- Carries the free pulley at one end of a belt axis; 1,500 a year.
- Datum: base, beam's centre (y), pulley axis (z 36).
- Beam end, 37 from the axis: M5 threads at (y, z) -33.5, 7; 0, 7; 33.5, 7; 19, 39; 4 mm dowels at ±37, 31.5.
- Belt 20 wide, 2.3 thick, middle y -14.5. Bearings 32 x 7 start 12 each side of it; circlip grooves 33.7 x 1.3. Shaft ends y ±35.5.
- Pulley and bearings leave sideways, past the belt's loop.
- Faces at y ±42: recess 48 H7 x 4, M5 at 48 x 35; caps need a 51 x 1 rim and a 49.2 x 1.3 undercut.
- Snap cover on top: opening 26 x 13, 19 beamward, middle y -14.5, edge 7 thick.
- Foot bracket: two M5 on the outer end, y ±20, z 9.
- Loads: belt 1,050 N beamward; end stop 3,000 N outward, beside the belt, at z 55 to 63.

The problem is the belt: its loop already hangs in the housing when the pulley comes. I bore the bearing seats to 32.01 and recess the bore between them to 39, over 23 mm. With the belt lying back there, 39 - 2 × 2.3 = 34.4 stays open, and the 32 bearings pass. A 44 relief from the rear gives room to fit the back circlip.

The body is a 6063-T6 extrusion with the side outline, 68 long and 64 high, sliced 84 wide. That leaves the bores, pocket, window and holes to mill.

The belt pocket, 23 wide, opens toward the beam up to z 57, so the metal beside it meets the end stop. Screws enter from the outer end through deep counterbores that leave 12 under their heads. The shaft crosses the upper one, so the housing is screwed on before the pulley goes in. Dowel holes are reamed to 4.03, so it slips on and off.

The model, in build123d:

```python
"""Idler housing."""

import math
from build123d import *

PITCH = {3: 0.5, 4: 0.7, 5: 0.8, 6: 1}
CLEAR = {3: 3.4, 4: 4.5, 5: 5.5}
CBORE = {3: 6, 4: 8, 5: 10}
DRILL_POINT = 118
LEAD_IN = 0.5
BELT_Y = -14.5
RAIL_Y = 19
AXIS_Z = 36
PORTS = [(-33.5, 7), (0, 7), (33.5, 7), (RAIL_Y, 39)]  # for the housing screws
DOWELS = [(-37, 31.5), (37, 31.5)]
DOWEL_SLIP_D = 4.03
DOWEL_HOLE = 8
PULLEY_FACE = 21
BEARING_D = 32
BEARING_W = 7
GUIDE_L = 1.5
CLIP_T = 1.15
CLIP_GROOVE_D, CLIP_GROOVE_W = 33.7, 1.3  # DIN 472 groove for a 32 bore
BEARING_AT = PULLEY_FACE / 2 + GUIDE_L
CLIP_AT = BEARING_AT + BEARING_W
CLIP_GROOVE_AT = CLIP_AT + CLIP_T / 2
HOUSING_IN, HOUSING_OUT = 37, 31  # from the pulley's axis
HOUSING_W, HOUSING_H, HOUSING_END_H = 84, 64, 57.5
HOUSING_FLAT = 26  # of the top, before it falls away
HOUSING_R = 1
SEAT_D = BEARING_D + 0.01  # H7: the pulley slides out with its bearings
PILOT_D, PILOT_DEPTH = 48, 4  # drive face: 48 H7 recess and four M5
DRIVE_HOLES, DRIVE_THREAD = (48, 35), 11
RIM_D, RIM_DEPTH = 51, 1  # leaves room for a blade to lift the cap
CATCH_D, CATCH_W = 49.2, 1.3
RELIEF_D, RELIEF_Y = 44, 9  # room to fit the rear circlip, and for a coupling
POCKET_W, POCKET_Z, POCKET_R = 23, (17, 57), 4.5
LOOP_D = 39  # the slack belt lies back in this recess, so the pulley goes in and out with both its bearings
WINDOW_X, WINDOW_L, WINDOW_W, WINDOW_R = 19, 26, 13, 3.5
HOUSING_GRIP = 12  # under the heads of the housing screws
FOOT_PITCH, FOOT_Z, FOOT_THREAD = 40, 9, 8  # M5, for a foot bracket
ON_BASE = (Align.CENTER, Align.CENTER, Align.MIN)
LEFT = (-1, 0, 0)
RIGHT = (1, 0, 0)
FRONT = (0, -1, 0)
BACK = (0, 1, 0)
SIDES = (-1, 1)


def facing(point, way):
    """The place at a point whose z axis looks that way."""
    return Plane(point, z_dir=way).location


def grid(along, across):
    return [(i * along / 2, j * across / 2) for i in SIDES for j in SIDES]


def drill_depth(thread, length):
    return length + 2 * PITCH[thread]


def blind_hole(d, depth, thread=None):
    """A drilled hole down from z = 0 with its point; a tapped one has its thread's diameter to that depth."""
    core, full = (d - PITCH[d], drill_depth(d, depth)) if thread else (d, depth)
    point = core / 2 / math.tan(math.radians(DRILL_POINT / 2))
    wall = [(d / 2, -depth), (core / 2, -depth)] if thread else []
    with BuildPart(mode=Mode.PRIVATE) as hole:
        with BuildSketch(Plane.XZ):
            Polygon((0, 0), (0, -full - point), (core / 2, -full), *wall[::-1], (d / 2, 0), align=None)
        revolve(axis=Axis.Z)
    return hole.part


def housing_section(rise=0, rounded=True):
    """Outline of the housings' extrusion: the pulley's axis at x = 0, the beam toward +x."""
    crest = (HOUSING_IN - HOUSING_FLAT, HOUSING_H + rise)
    with BuildSketch(mode=Mode.PRIVATE) as section:
        with BuildLine():
            Polyline((-HOUSING_OUT, HOUSING_END_H + rise), (-HOUSING_OUT, 0), (HOUSING_IN, 0), (HOUSING_IN, HOUSING_H + rise), crest)
            TangentArc(crest, (-HOUSING_OUT, HOUSING_END_H + rise), tangent=(-1, 0))
        make_face()
        if rounded:
            fillet([v for v in section.vertices() if v.X != crest[0]], HOUSING_R)
    return section.sketch


with BuildPart() as housing:
    extrude(Plane.XZ * housing_section(), amount=HOUSING_W / 2, both=True)
    with Locations(facing((0, BELT_Y, AXIS_Z), BACK)):  # bearing bore, recess for the belt's loop and circlip grooves
        Hole(SEAT_D / 2)
        Cylinder(LOOP_D / 2, POCKET_W, mode=Mode.SUBTRACT)
        with Locations(*[(0, 0, s * CLIP_GROOVE_AT) for s in SIDES]):
            Cylinder(CLIP_GROOVE_D / 2, CLIP_GROOVE_W, mode=Mode.SUBTRACT)
    with Locations(facing((0, HOUSING_W / 2, AXIS_Z), BACK)):
        Hole(RELIEF_D / 2, HOUSING_W / 2 - RELIEF_Y)
    for s in SIDES:  # a drive face on each side
        with Locations(facing((0, s * HOUSING_W / 2, AXIS_Z), (0, s, 0))):
            CounterBoreHole(PILOT_D / 2, RIM_D / 2, RIM_DEPTH, PILOT_DEPTH)
            with Locations((0, 0, -PILOT_DEPTH)):
                Cylinder(CATCH_D / 2, CATCH_W, align=ON_BASE, mode=Mode.SUBTRACT)
        with Locations(*[facing((x, s * HOUSING_W / 2, AXIS_Z + z), (0, s, 0)) for x, z in grid(*DRIVE_HOLES)]):
            add(blind_hole(5, DRIVE_THREAD, thread=True), mode=Mode.SUBTRACT)
    # lead-ins at both ends of each bearing seat
    for y, way in ((PILOT_DEPTH - HOUSING_W / 2, FRONT), (BELT_Y - POCKET_W / 2, BACK), (BELT_Y + POCKET_W / 2, FRONT), (RELIEF_Y, BACK)):
        with Locations(facing((0, y, AXIS_Z), way)):
            Cone(SEAT_D / 2, SEAT_D / 2 + LEAD_IN, LEAD_IN, align=(Align.CENTER, Align.CENTER, Align.MAX), mode=Mode.SUBTRACT)
    with BuildSketch(Plane.YZ):  # belt pocket
        with Locations((BELT_Y, sum(POCKET_Z) / 2)):
            RectangleRounded(POCKET_W, POCKET_Z[1] - POCKET_Z[0], POCKET_R)
    extrude(amount=HOUSING_IN, mode=Mode.SUBTRACT)
    with BuildSketch(Plane.XY.offset(HOUSING_H)):  # window under the snap cover
        with Locations((WINDOW_X, BELT_Y)):
            RectangleRounded(WINDOW_L, WINDOW_W, WINDOW_R)
    extrude(amount=POCKET_Z[1] - HOUSING_H, mode=Mode.SUBTRACT)
    with Locations(*[facing((-HOUSING_OUT, y, z), LEFT) for y, z in PORTS]):
        CounterBoreHole(CLEAR[5] / 2, CBORE[5] / 2, HOUSING_OUT + HOUSING_IN - HOUSING_GRIP)
    with Locations(*[facing((-HOUSING_OUT, s * FOOT_PITCH / 2, FOOT_Z), LEFT) for s in SIDES]):
        add(blind_hole(5, FOOT_THREAD, thread=True), mode=Mode.SUBTRACT)
    with Locations(*[facing((HOUSING_IN, y, z), RIGHT) for y, z in DOWELS]):
        add(blind_hole(DOWEL_SLIP_D, DOWEL_HOLE), mode=Mode.SUBTRACT)

result = housing.part
```
